The forearm's ABS cover has to be held down at its sides by screws from below. A fixing point moulded inside its wall would trap the mould's core, so we bond in a separate one on each side: 2,000 a year.

Datum is the screw's axis at the deck, z up, y outward. The M4 screw comes up through a 4.5 mm hole in the cast aluminium deck, and your piece stands on the deck there. The cover's inner wall is 11.6 mm away at deck level. It curves with a radius of about 645 mm in plan and leans inward by 1.85°. The bond is solvent cement, about 0.05 mm thick.

If someone pushes the cover with 150 N, 292 mm above the deck, the two fixings, 105 mm apart, see up to 420 N each, straight up. The cover comes off for service, so the thread must survive repeated use.

The pull acts 11.6 mm away from the wall, so the bond has to resist peeling as well as shear. That calls for height. The back plate is 24 × 24 mm: shear is 420 / 576 = 0.7 MPa, and the tilting moment adds 420 × 11.6 / (24³ / 6) = 2.1 MPa at the edges. Its back follows the wall's curve and lean, so the cement film stays thin everywhere.

For the thread I mould in a brass M4 insert, 8 mm long, since bare ABS would wear out. Its face lies flush with the underside, so that the screw clamps brass against the deck and does not squeeze plastic. It is 6 mm across, because the deck's hole takes 4.5 mm of that. A 5 mm insert would bear on a rim 0.25 mm wide, or 3.7 mm². A screw tightened to 1 N m pulls with about 1,250 N, which would make 335 MPa, and the cast deck yields at about 200 MPa. The 6 mm insert has 12.4 mm² and 100 MPa. A 10.5 mm boss surrounds it, and the screw hole runs on above.

A sloping web, 2.8 mm thick at the foot, joins boss and back plate. Plate and web start at about 3 mm to limit sink marks; draft and lean thin them to about 2 mm at the top.

The boss is 16 mm high for the sake of the web, which starts from its top. With a 10 mm boss the web would be too weak: beside the boss, 5.1 mm from the screw's axis, it would be 11.5 mm high and on average 2.6 mm thick: 420 × 5.1 / (2.6 × 11.5² / 6) = 37 MPa, and ABS yields at about 40 MPa. Now it sees most where it meets the back plate, 8.6 mm from the axis: 420 × 8.6 / (2.4 × 20.2² / 6) = 22 MPa.

The material is ABS like the cover, which lets the solvent weld the two. The free sides have 1° of draft.

CAD program (build123d, mm):

```python
"""Cover lug. Its back lies against the cover's wall, on +y; the insert's face bears on the deck, z = 0."""

import math
from build123d import *

def tan(angle):
    return math.tan(math.radians(angle))


CLEARANCE = {3: 3.4, 4: 4.5, 5: 5.5}
FLANK_R = 650
SEAM_Z = 240
DECK_Z = 246
COVER_WALL = 3
COVER_DRAFT = 1.85
SKIRT_STEP = 1.2
COVER_LUG_INSET = 16
GLUE_GAP = 0.05
COVER_LUG_W, COVER_LUG_H, COVER_LUG_T, COVER_LUG_WEB, COVER_LUG_DRAFT = 24, 24, 3.3, 2.8, 1
INSERT_D, INSERT_L, INSERT_BOSS = 6, 8, (10.5, 16)  # knurled brass, M4
UPRIGHT = (Align.CENTER, Align.CENTER, Align.MIN)

wall = COVER_WALL + SKIRT_STEP + (DECK_Z - SEAM_Z) * tan(COVER_DRAFT) + GLUE_GAP
back, height, (boss_d, boss_h) = COVER_LUG_INSET - wall, COVER_LUG_H, INSERT_BOSS
with BuildPart() as lug:
    with BuildSketch():
        with Locations((0, back)):
            RectangleRounded(COVER_LUG_W, 2 * COVER_LUG_T, 1)
    extrude(amount=height, taper=COVER_LUG_DRAFT)
    with BuildSketch():
        Circle(boss_d / 2)
    extrude(amount=boss_h, taper=COVER_LUG_DRAFT)
    with BuildPart():
        with BuildSketch():
            Rectangle(COVER_LUG_WEB, back, align=(Align.CENTER, Align.MIN))
        extrude(amount=height, taper=COVER_LUG_DRAFT)
        with BuildSketch(Plane.YZ):
            Polygon((0, 0), (back, 0), (back, height - 1), (boss_d / 2 - 1, boss_h), (0, boss_h), align=None)
        extrude(amount=COVER_LUG_WEB, both=True, mode=Mode.INTERSECT)
    with Locations((0, COVER_LUG_INSET - FLANK_R)):
        Cone(FLANK_R - wall, FLANK_R - wall - height * tan(COVER_DRAFT), height, align=UPRIGHT, mode=Mode.INTERSECT)
    Cylinder(INSERT_D / 2, INSERT_L, align=UPRIGHT, mode=Mode.SUBTRACT)
    Hole(CLEARANCE[4] / 2)

result = lug.part
```
